A door pan of 1.5 mm steel sheet, 840 mm high and 53 mm deep, is too thin to hold its two latches. One part inside its free edge has to take them. Datum: mid-height, at the door's rear edge.

1. Each latch base, 4 mm thick, lies on the outside of the pan. Its two M5 countersunk screws pass the sheet 15 mm in front of the rear edge, at heights −298 and −196, and at 121 and 223.
2. Each latch pulls toward the cabinet with up to 250 N, about 210 mm above or below the middle.
3. Two cross beams at heights ±350 hold the part and carry the door's load; they are cut to reach it.
4. The pan's front 15 mm is chamfered, and its inside height is 837 mm.
5. The door is painted as one assembly. 300 a year.

The latches sit between the beams, so this is a post in bending, with its width along the pull. A flat bar of S235, 30 × 6 × 820 mm, is sawn, drilled and tapped, then welded into the pan.

Each latch acts 140 mm from the nearest beam: 250 × 140 = 35 N·m. With a screw hole taken out, the bar sees about 45 MPa, even without help from the sheet.

The four holes are tapped M5 right through. Six millimetres holds seven turns of thread, which sheet alone couldn't, and no nut has to be reached inside the closed door. The holes lie 5 mm off the bar's centre line, toward the rear. That keeps the bar's rear edge 5 mm inside the pan's.

At 820 mm it passes both beams and leaves 8.5 mm free at each end. It is powder coated with the door.

CAD program (CadQuery, mm):

```python
"""Latch stile.

The origin is the bar's centre: at mid-height, 20 mm in front of the door's rear edge.
x points out through the door's side, y to the rear, z up.
The constants count y from the cabinet's front, 15 mm behind that edge, and z from the floor.
"""

import cadquery as cq

BOTH = (-1, 1)

MID_Z = 520
STILE_W, STILE_T, STILE_L, STILE_Y = 30, 6, 820, -35
LATCH_Y = -24
LATCH_ZS = (310, 729)
LATCH_DROP = 37
LATCH_SCREWS_APART = 102
LATCH_SCREW_X = -6
LATCH_SCREWS = [
    (LATCH_Y + LATCH_SCREW_X, z + s * LATCH_SCREWS_APART / 2 - LATCH_DROP)
    for z in LATCH_ZS
    for s in BOTH
]

thread = 5

result = (
    cq.Workplane("XY")
    .box(STILE_T, STILE_W, STILE_L)
    .faces(">X")
    .workplane(origin=(0, 0, 0))
    .pushPoints([(y - STILE_Y, z - MID_Z) for y, z in LATCH_SCREWS])
    .hole(thread)
)
```
